- Presses 1.75 mm filament against a toothed shaft, and releases it when a finger pushes.
- Datum: motor shaft axis, x right, y up; z from the motor's face. Sizes are for the lever upright, on filament.
- Pivot: the 5 mm motor shaft, with a flat 0.5 mm deep all along the lever's hub, free from z = 10.9 (pinion) to 23.7 (lid). A 34 mm gear at (15.56, 15.56) ends at z = 10.9.
- Filament: x = 11.1, z = 16, entering from above, sometimes through a 4 mm tube.
- Idler bearing 3 × 10 × 4 mm at (5.23, 15.56), on a 3 × 8 pin; 65 N.
- Spring: 4.5 mm inside, y = 22.7, ends at x = −2.1; up to 55 N.
- Stops: a fixed block's underside, y = 11, after 2° toward the filament; its side, x = −8.2, after 2.5° away. Both are measured at z = 2.5; the block's draft sets them back 0.14 mm at z = 16, to y = 11.14 and x = −8.34.
- Finger: 80 N at y = 44.
- 50,000 a year.

Acetal runs on a steel shaft without a bush and can be moulded with all these features, so the lever is one piece. Its hub is 12.4 mm long, which keeps the idler square to the filament. The motor shaft turns in it, and the edges of the flat wipe the bore at every turn, under 65 − 65 × 15.56 / 22.7 = 20 N. Whether they wear it is still to be tested; if they do, the motor needs a shaft with the flat only under the pinion.

The arm is 8 mm thick, with pockets in both faces that leave a 1.8 mm web and 1.4 mm ribs. The idler runs in a 4.6 mm slot. Small lands touch only its inner ring, so the outer ring turns freely. The pin is pressed into 2.9 mm holes in both cheeks.

A toe and a heel meet the two faces of the fixed block. A pip 4.2 mm across centres the spring. The inlet has a seat for a 4 mm tube, then a funnel into a 2.5 mm bore, set 0.3 mm off the filament's line because it swings across that line when pressed.

The curved finger pad is 12 mm wide and 1.8 mm thick. Its free upper lip is the weak spot under 80 N.

The model, in CadQuery:

```python
"""Lever."""

from math import cos, radians, sin, tan
import cadquery as cq

DRAFT = 0.6
EDGE = 0.3  # broken edges
FIT = 0.2  # play of moulded faces
SNUG = 0.1  # play of the idler between its lands
PRESS = 0.1
SHAFT_D = 5
BACK = 2.5  # where the draft of the stop block's sides starts
SPLIT = BACK + 13.5  # plane of the filament, and the lever's mid-plane
MODULE = 0.5
PINION_TEETH = 22
GEAR_TEETH = 66
CENTRES = MODULE * (PINION_TEETH + GEAR_TEETH) / 2
HOB_ANGLE = 45
HOB = (CENTRES * cos(radians(HOB_ANGLE)), CENTRES * sin(radians(HOB_ANGLE)))
GEAR_FRONT = 10.9
FILAMENT_D = 1.75
FILAMENT_X = 11.1
TUBE_D = 4
IDLER_BEARING = (3, 5.2, 10, 4)  # 623
IDLER_D, IDLER_W = IDLER_BEARING[2:]
IDLER = (FILAMENT_X - FILAMENT_D / 2 - IDLER_D / 2, HOB[1])
LEAN, LEVER_OPEN = 2, 4.5
STOP_Y = 11  # underside of the block that stops the lever
SPRING_Y = 22.7
HOUSING_RIGHT = -8.2
LEVER_W, LEVER_WEB, LEVER_HUB_D, HUB_BACK, HUB_FRONT = 8, 1.8, 10, GEAR_FRONT + FIT, 23.5
SEAT_X, HORN_X, HORN_BOTTOM, HORN_R, LEVER_TOP = -2.1, -5, 27.2, 1.2, 32.8
INLET_LEFT, INLET_RIGHT, INLET_BOTTOM, INLET_ROOF, INLET_R = 8, 16.3, 22.4, 2.1, 0.8
PAD_CENTRE, PAD_R, PAD_T, PAD_W, PAD_ARC = (10.4, 43.8), 14.8, 1.8, 12, (160, 235)
RIB, EJECTOR_PADS, EJECTOR_D, MARK_H = 1.4, {(3.4, 26): 4, (-1, 30.4): 1.8}, 2, 0.2
ARM_W, ARM_TOP, CHEEK, CHEEK_BOTTOM, IDLER_BOSS_D = 9.6, 10.6, 3.6, 13.5, 14.4
SLOT_D, SLOT_W, LAND_D = 10.6, 4.6, 4.6
TOE_X, TOE_W, HEEL_TOP = -14, 2.5, 17
INLET_D, INLET_X = 2.5, FILAMENT_X + 0.3  # clears the filament when upright, and swings across its line as the lever is pressed
PIP_D, PIP_H, PIN_D, FEED_TUBE_DEPTH, THRUST_D = 4.2, 1.6, 3, 8, 8.6


def level(z):
    return cq.Workplane("XY", origin=(0, 0, z))


def polar(centre, radius, angle):
    return (centre[0] + radius * cos(radians(angle)), centre[1] + radius * sin(radians(angle)))


def turned(point, angle):
    """The point, turned about the motor shaft."""
    (x, y), a = point, radians(angle)
    return (x * cos(a) - y * sin(a), x * sin(a) + y * cos(a))


def closed(*points):
    return [*points, points[0]]


def near(x, y):
    return cq.selectors.NearestToPointSelector((x, y, 0))


def idler_slot():
    """Room for the idler, open toward the hob."""
    x, y = IDLER
    slot = (
        level(SPLIT)
        .moveTo(x, y - SLOT_D / 2)
        .lineTo(INLET_RIGHT, y - SLOT_D / 2 - FIT)
        .lineTo(INLET_RIGHT, y + SLOT_D / 2 + FIT)
        .lineTo(x, y + SLOT_D / 2)
        .threePointArc((x - SLOT_D / 2, y), (x, y - SLOT_D / 2))
        .close()
        .extrude(SLOT_W / 2, both=True)
        .union(land_window())
    )
    for side in (-1, 1):  # lands hold it by its inner ring, and keep the outer one off the cheeks
        middle = SPLIT + side * (IDLER_W + SNUG + RIB) / 2
        slot = slot.cut(level(middle - RIB / 2).moveTo(x, y).circle(LAND_D / 2).extrude(RIB))
    return slot


def land_window():
    """Way through the heel for the core that forms the back of the idler's lands."""
    reach = IDLER[0] - TOE_X
    growth = 2 * reach * tan(radians(DRAFT))
    return (
        cq.Workplane(cq.Plane(origin=(*IDLER, SPLIT), xDir=(0, 1, 0), normal=(-1, 0, 0)))
        .rect(LAND_D + FIT, SLOT_W)
        .workplane(offset=reach)
        .rect(LAND_D + FIT + growth, SLOT_W + growth)
        .loft()
    )


def inlet_bore():
    """Seat for a 4 mm feed tube, funnel and filament bore."""
    seat = LEVER_TOP - FEED_TUBE_DEPTH
    return (
        cq.Workplane("XY", origin=(INLET_X, 0, SPLIT))
        .polyline([(0, INLET_BOTTOM), (INLET_D / 2, INLET_BOTTOM), (INLET_D / 2, seat - 1.3), (TUBE_D / 2, seat), (TUBE_D / 2 + 0.1, LEVER_TOP), (0, LEVER_TOP)])
        .close()
        .revolve(360, (0, 0, 0), (0, 1, 0))
    )


pad, arm, cheek, web = PAD_R - PAD_T / 2, ARM_W / 2, IDLER[0] + CHEEK, LEVER_WEB / 2
lean_in = (SPLIT - BACK) * tan(radians(DRAFT))  # of the stop block's sides
heel = [turned((HOUSING_RIGHT - lean_in, y), LEAN - LEVER_OPEN) for y in (HEEL_TOP, STOP_Y - 1, STOP_Y - 3)]  # meets the block's side when pressed
toe = [turned((x, STOP_Y + lean_in), LEAN) for x in (TOE_X + TOE_W, TOE_X)]  # meets its underside when empty
toe_root = (2 * heel[1][0] - toe[0][0], 2 * heel[1][1] - toe[0][1])  # carries the toe's upper side on into the arm

# arm, the horn under the pad, and heel
spine = (
    cq.Sketch()
    .polygon(closed(
        (-arm, 0), (arm, 0), (arm, LEVER_TOP), PAD_CENTRE, polar(PAD_CENTRE, PAD_R - 0.05, 181),
        (HORN_X, HORN_BOTTOM), (SEAT_X, HORN_BOTTOM), (SEAT_X, heel[0][1]), heel[0], heel[2],
    ))
    .push([PAD_CENTRE])
    .circle(pad, mode="s")
    .reset()
    .vertices(near(HORN_X, HORN_BOTTOM))
    .fillet(HORN_R)
    .reset()
    .vertices(near(SEAT_X, HORN_BOTTOM))
    .fillet(INLET_R)
    .reset()
    .vertices(near(SEAT_X, heel[0][1]))
    .fillet(INLET_R)
    .reset()
)
lever = level(SPLIT).placeSketch(spine).extrude(LEVER_W / 2, taper=DRAFT)

# toe
lever = lever.union(
    level(SPLIT)
    .polyline([*toe, (toe[1][0], toe[1][1] - TOE_W), (-arm, 0), (0, 0), toe_root])
    .close()
    .extrude(LEVER_W / 2, taper=DRAFT)
)

# idler cheek, rooted in the arm and the inlet block
cheek_root = 2 * arm - cheek
lever = lever.union(
    level(SPLIT)
    .polyline([(cheek_root, 2 * ARM_TOP - CHEEK_BOTTOM), (cheek, CHEEK_BOTTOM), (cheek, INLET_BOTTOM + 1), (cheek_root, INLET_BOTTOM + 1)])
    .close()
    .extrude(LEVER_W / 2, taper=DRAFT)
)

# inlet block
lever = lever.union(
    level(SPLIT)
    .moveTo(0, INLET_BOTTOM)
    .lineTo(INLET_RIGHT, INLET_BOTTOM)
    .lineTo(INLET_RIGHT, LEVER_TOP - INLET_R)
    .tangentArcPoint((-INLET_R, INLET_R))
    .lineTo(0, LEVER_TOP)
    .close()
    .extrude(LEVER_W / 2, taper=DRAFT)
)

# finger pad
start, end = PAD_ARC
middle = (start + end) / 2
lever = lever.union(
    level(SPLIT)
    .moveTo(*polar(PAD_CENTRE, PAD_R, start))
    .threePointArc(polar(PAD_CENTRE, PAD_R, middle), polar(PAD_CENTRE, PAD_R, end))
    .tangentArcPoint(polar(PAD_CENTRE, PAD_R - PAD_T, end), relative=False)
    .threePointArc(polar(PAD_CENTRE, PAD_R - PAD_T, middle), polar(PAD_CENTRE, PAD_R - PAD_T, start))
    .tangentArcPoint(polar(PAD_CENTRE, PAD_R, start), relative=False)
    .close()
    .extrude(PAD_W / 2, taper=DRAFT)
    .faces(">Z")
    .edges()
    .fillet(EDGE)
)

left, upper, lower = HORN_X + RIB, LEVER_TOP - INLET_ROOF, STOP_Y - TOE_W
pockets = (
    cq.Sketch()
    .polygon(closed((left, HORN_BOTTOM + RIB), (SEAT_X + RIB, HORN_BOTTOM + RIB), (INLET_LEFT / 2, LEVER_TOP - 1), (left, PAD_CENTRE[1])))
    .push([PAD_CENTRE])
    .circle(PAD_R + 0.5, mode="s")
    .reset()
    .polygon(closed((SEAT_X + RIB, INLET_BOTTOM - 1), (INLET_LEFT, INLET_BOTTOM - 1), (INLET_LEFT, upper), (INLET_LEFT - INLET_ROOF, upper), (SEAT_X + RIB, HORN_BOTTOM - 0.5)))
    .polygon(closed((TOE_X + RIB, lower), (RIB - arm, RIB / 2), (arm - RIB, RIB / 2), (arm - RIB, ARM_TOP + 1), (RIB - arm - TOE_W, ARM_TOP + 1), (RIB - arm - TOE_W, lower)))
    .circle(LEVER_HUB_D / 2 + FIT, mode="s")
    .push([IDLER])
    .circle(IDLER_BOSS_D / 2, mode="s")
    .reset()
    .vertices()
    .fillet(0.5)
    .reset()
)
lever = lever.cut(level(SPLIT + LEVER_W / 2).placeSketch(pockets).extrude(web - LEVER_W / 2, taper=DRAFT))
lever = lever.mirror("XY", (0, 0, SPLIT), union=True)

for diameter, end in ((LEVER_HUB_D, HUB_FRONT), (LEVER_HUB_D, SPLIT - LEVER_W / 2), (THRUST_D, HUB_BACK)):  # hub; its end bears on the pinion, clear of the gear
    lever = lever.union(level(SPLIT).circle(diameter / 2).extrude(end - SPLIT, taper=DRAFT))

# raised panel on the inlet block
x0, x1, y0, y1 = INLET_LEFT + FIT, INLET_RIGHT - FIT, INLET_BOTTOM + FIT, LEVER_TOP - INLET_R
lever = lever.union(
    level(SPLIT + LEVER_W / 2)
    .moveTo((x0 + x1) / 2, (y0 + y1) / 2)
    .rect(x1 - x0, y1 - y0)
    .extrude(MARK_H)
    .edges("|Z")
    .fillet(INLET_R)
)
for at, diameter in EJECTOR_PADS.items():
    lever = lever.union(level(SPLIT + web).moveTo(*at).circle(diameter / 2).extrude(MARK_H))

# ejector's mark in the pad's edge
lever = lever.copyWorkplane(level(SPLIT + PAD_W / 2)).pushPoints([polar(PAD_CENTRE, pad, 180)]).hole(EJECTOR_D, MARK_H)

# pip in the spring
pip = cq.Solid.makeCone(PIP_D / 2 - EDGE, PIP_D / 2, PIP_H, cq.Vector(SEAT_X + FIT - PIP_H, SPRING_Y, SPLIT), cq.Vector(1, 0, 0))
lever = lever.union(cq.Workplane(obj=pip))

lever = lever.cut(idler_slot()).cut(inlet_bore())

# grips the idler pin all round
lever = lever.copyWorkplane(level(SPLIT + LEVER_W / 2)).pushPoints([IDLER]).cskHole(PIN_D - PRESS, PIN_D + FIT, 60, LEVER_W)

# runs on the motor shaft
lever = lever.copyWorkplane(level(HUB_FRONT)).pushPoints([(0, 0)]).hole(SHAFT_D + FIT, HUB_FRONT - HUB_BACK)

result = lever
```
